Tooling is bolted to this moving table of a slide: 10 kg, plus 100 N along the travel up to 20 mm above its top. Four M5 screws hold it, 30 mm apart along the travel and 50 mm across. From the drive screw's axis, four roller posts meet the underside 15 mm below, 29.2 mm to each side and 30 mm apart along the travel. Each has a 10 mm locating spigot and an M5 screw whose tip rises 10 mm. A ball nut enters from the motor end, with a body 22 mm across and 28 mm long behind a flange with two M4 screws 32 mm apart at axis height. The 12 mm screw runs on through. At the far end the table stops on two 12 mm washers, 13 mm to each side, with 7 mm screw heads standing 4 mm out of them. Side covers plug into 6.8 mm holes. Yearly need: 1,500.

Nearly every neighbour wants a screw at a 30 mm pitch or at axis height, which is where 30 x 60 mm slotted profile has its slots. I saw 70 mm of it in 6063 and lay the slots across the travel. The upper pair takes the tooling, the lower pair the roller screws, and the end slots the flange screws and, at the far end, the stop's screw heads. No threads are cut.

The nut's seat is 22.1 mm across and 29 mm deep, with a 14 mm passage beyond it, both cut in one holding. They cross the upper slots, so the middle 22 mm cannot hold a nut; the tooling screws stand clear of that.

Four 10 mm seats, bored through the 2.2 mm lips of the lower slots in another holding, fix the rollers' positions, which a slot alone would not. Behind them, 7 mm holes 10.6 mm deep clear the screw tips. The core holes stay as extruded for the covers.

The model, in CadQuery:

```python
"""Carriage."""

import cadquery as cq

DIE_R = 0.4  # smallest corner of an extrusion
SEAT_PLAY = 0.1  # round the ball nut, on the diameter
FLANGE_T = 8
NUT_D = 22
NUT_L = 36
CARRIAGE_L, CARRIAGE_W, CARRIAGE_H, CARRIAGE_R = 60, 70, 30, 2
SLOT8 = dict(mouth=8.2, lip=2.2, inside=16.5, side=2.6, depth=9)
CARRIAGE_CORE_D, CARRIAGE_WALL, CORNER_VOID = 6.8, 2.2, 3
NUT_SEAT_D, NUT_SEAT_L = NUT_D + SEAT_PLAY, NUT_L - FLANGE_T + 1
SCREW_PASS_D = 14  # passage and seat cross the top slots, so the load is screwed on to either side of their middle
ROD_Y = 19
ROLLER_REACH = 10.23
ROLLER_PRELOAD = 0.04
ROLLER_Y = ROD_Y + ROLLER_REACH - ROLLER_PRELOAD
WASHER_BORE = 10
SPIGOT_SEAT_D = WASHER_BORE  # H7, bored in the lips of the carriage's lower slots
TIP_ROOM_D, TIP_ROOM_L = 7, 1.6  # in the slots' floors, for the tips of the roller screws
CORE_X = [s * CARRIAGE_H / 2 for s in (-1, 1)]  # the carriage's cores and slots
ROLLER_POINTS = [(x, s * ROLLER_Y) for s in (-1, 1) for x in CORE_X]


def mirrored(half):
    """A closed outline from its right half."""
    return half + [(-x, y) for x, y in reversed(half)]


def slot_outline(module, mouth, lip, inside, side, depth):
    """A T-slot that opens toward +y, about the middle of its cell."""
    face = module / 2
    floor = inside / 2 - (depth - lip - side)
    return mirrored([(floor, face - depth), (inside / 2, face - lip - side), (inside / 2, face - lip), (mouth / 2, face - lip), (mouth / 2, face)])


def profile(module, length, corner, slot, core_d, wall):
    """Two square cells side by side, with T-slots, core holes and a void between them."""
    web_x, web_y = slot_outline(module, **slot)[0]
    neck = (module - slot["inside"]) / 2 - wall
    waist, top = module / 2 - web_y, module / 2 - wall
    void = [(neck, top), (neck, web_x + waist - neck), (waist, web_x)]
    end = cq.Workplane("XZ", origin=(0, length / 2, 0))

    body = cq.Workplane("XY").box(2 * module, length, module).edges("|Y").fillet(corner)
    t_slot = end.polyline(slot_outline(module, **slot)).close().extrude(length)
    for x, outward in ((-module / 2, 270), (module / 2, 90)):
        for angle in (0, 180, outward):
            body = body.cut(t_slot.rotate((0, 0, 0), (0, 1, 0), angle).translate((x, 0, 0)))
    body = body.cut(end.polyline(mirrored([(x, -y) for x, y in void] + void[::-1])).close().extrude(length))

    def is_die_corner(edge):
        c = edge.Center()
        return abs(c.x) < module - corner - 0.1 or abs(c.z) < module / 2 - corner - 0.1

    body = body.edges("|Y").filter(is_die_corner).fillet(DIE_R)
    return body.cut(end.rarray(module, 1, 2, 1).circle(core_d / 2).extrude(length))


carriage = profile(CARRIAGE_H, CARRIAGE_W, CARRIAGE_R, SLOT8, CARRIAGE_CORE_D, CARRIAGE_WALL)

inset = CORNER_VOID + 2 * SLOT8["lip"]
carriage = carriage.cut(
    cq.Workplane("XZ", origin=(0, CARRIAGE_W / 2, 0))
    .rarray(CARRIAGE_L - inset, CARRIAGE_H - inset, 2, 2)
    .circle(CORNER_VOID / 2)
    .extrude(CARRIAGE_W)
)

carriage = (
    carriage.copyWorkplane(cq.Workplane("ZY", origin=(-CARRIAGE_L / 2, 0, 0)))
    .pushPoints([(0, 0)])
    .cboreHole(SCREW_PASS_D, NUT_SEAT_D, NUT_SEAT_L)
)

underside = cq.Plane(origin=(0, 0, -CARRIAGE_H / 2), xDir=(1, 0, 0), normal=(0, 0, -1))
carriage = (
    carriage.copyWorkplane(cq.Workplane(underside))
    .pushPoints(ROLLER_POINTS)
    .cboreHole(TIP_ROOM_D, SPIGOT_SEAT_D, SLOT8["lip"], SLOT8["depth"] + TIP_ROOM_L)
)

result = carriage
```
